- Interrupts the beams of slotted switches as a slide's carriage passes.
- Datum: mounting face z = 0; y counts sideways from the mid-plane toward the switches; x from the carriage's middle.
- Carriage: side face at y = 18.7, M3 threads at x = ±9.5, z = 26.5.
- In between: the base's wall, y = 20 to 30, top at z = 23, and the switches' rail on its outer side, y = 30 to 35.5, top at z = 16.5.
- Switches: 5 mm slot centred at y = 42.5, open down to z = 21. Beam at z = 26.5, jaw tips at z = 28.5.
- The beam must stay dark for at least 10 mm of travel after the trip.
- The load plate sits at z = 33, so stay below it.
- No load but its own weight, at up to 0.7 m/s. A straight key must reach the screws from the side.
- 3,000 a year.

The flag has to climb over the wall and come down into a slot nearly 24 mm away. One strip of 1 mm DC01 with two bends does that, and at this volume laser cutting needs no die.

The arm's top is at z = 32, 1 mm under the load plate, and its underside clears the switch jaws by 2.5 mm. The blade hangs at y = 42 to 43, with 2 mm free on each side in the slot. It ends at z = 22, 4.5 mm below the beam, so small height errors don't matter.

Arm and blade are 12 mm wide, which keeps the beam dark for more than the 10 mm asked. The foot widens to 26 mm, so its two screws sit on either side of the blade and a straight key passes beside it. The 3.4 mm holes leave a little adjustment. Both bends have a 1 mm inner radius, equal to the sheet.

The part in FreeCAD (millimetres):

```python
"""Flag. Reaches over the wall and the rail, and hangs its blade in the slots of the switches"""

import FreeCAD as App
import Part
from FreeCAD import Vector

CLEAR = {2.5: 2.9, 3: 3.4, 4: 4.5, 5: 5.5}
BASE_W = 60
TABLE_W = 37.4
SHEET_T = 1
RAIL_H = 5.5
RAIL_Z = 12.5
SENSOR_SLOT_Y = 7
SENSOR_BEAM_Z, SENSOR_TOP_Z = RAIL_Z + 14, RAIL_Z + 16  # the switch's jaws end 4.5 under the load plate
FLAG_L, FLAG_FOOT_Z, FLAG_SHOULDER_Z = 26, 23, 29.5  # its foot
FLAG_W, FLAG_BEND = 12, 1  # its blade must keep the beam dark for at least 10 mm of travel after the trip
FLAG_Y, FLAG_TOP_Z, FLAG_TIP_Z = BASE_W / 2 + RAIL_H + SENSOR_SLOT_Y, SENSOR_TOP_Z + 3.5, SENSOR_BEAM_Z - 4.5
FLAG_SCREWS_X = (-9.5, 9.5)
FLAG_SCREW_Z = 26.5

foot, blade = TABLE_W / 2, FLAG_Y + SHEET_T / 2
outer, inner = [(-foot, FLAG_TOP_Z), (-blade, FLAG_TOP_Z)], [(SHEET_T - blade, FLAG_TOP_Z - SHEET_T), (-foot - SHEET_T, FLAG_TOP_Z - SHEET_T)]

section = [(-foot, FLAG_FOOT_Z), *outer, (-blade, FLAG_TIP_Z), (SHEET_T - blade, FLAG_TIP_Z), *inner, (-foot - SHEET_T, FLAG_FOOT_Z)]
points = [Vector(-FLAG_W / 2, y, z) for y, z in section]
flag = Part.Face(Part.makePolygon(points + points[:1])).extrude(Vector(FLAG_W, 0, 0))
for bends, radius in ((outer, FLAG_BEND + SHEET_T), (inner, FLAG_BEND)):
    corners = [Vector(0, y, z) for y, z in bends]
    flag = flag.makeFillet(radius, [e for e in flag.Edges if any(e.CenterOfMass.distanceToPoint(c) < 1e-3 for c in corners)])

plate = Part.makeBox(FLAG_L, SHEET_T, FLAG_SHOULDER_Z - FLAG_FOOT_Z, Vector(-FLAG_L / 2, -foot - SHEET_T, FLAG_FOOT_Z))
flag = flag.fuse(plate).removeSplitter()
for x in FLAG_SCREWS_X:
    flag = flag.cut(Part.makeCylinder(CLEAR[3] / 2, SHEET_T, Vector(x, -foot - SHEET_T, FLAG_SCREW_Z), Vector(0, 1, 0)))

result = flag
Part.show(result)
```
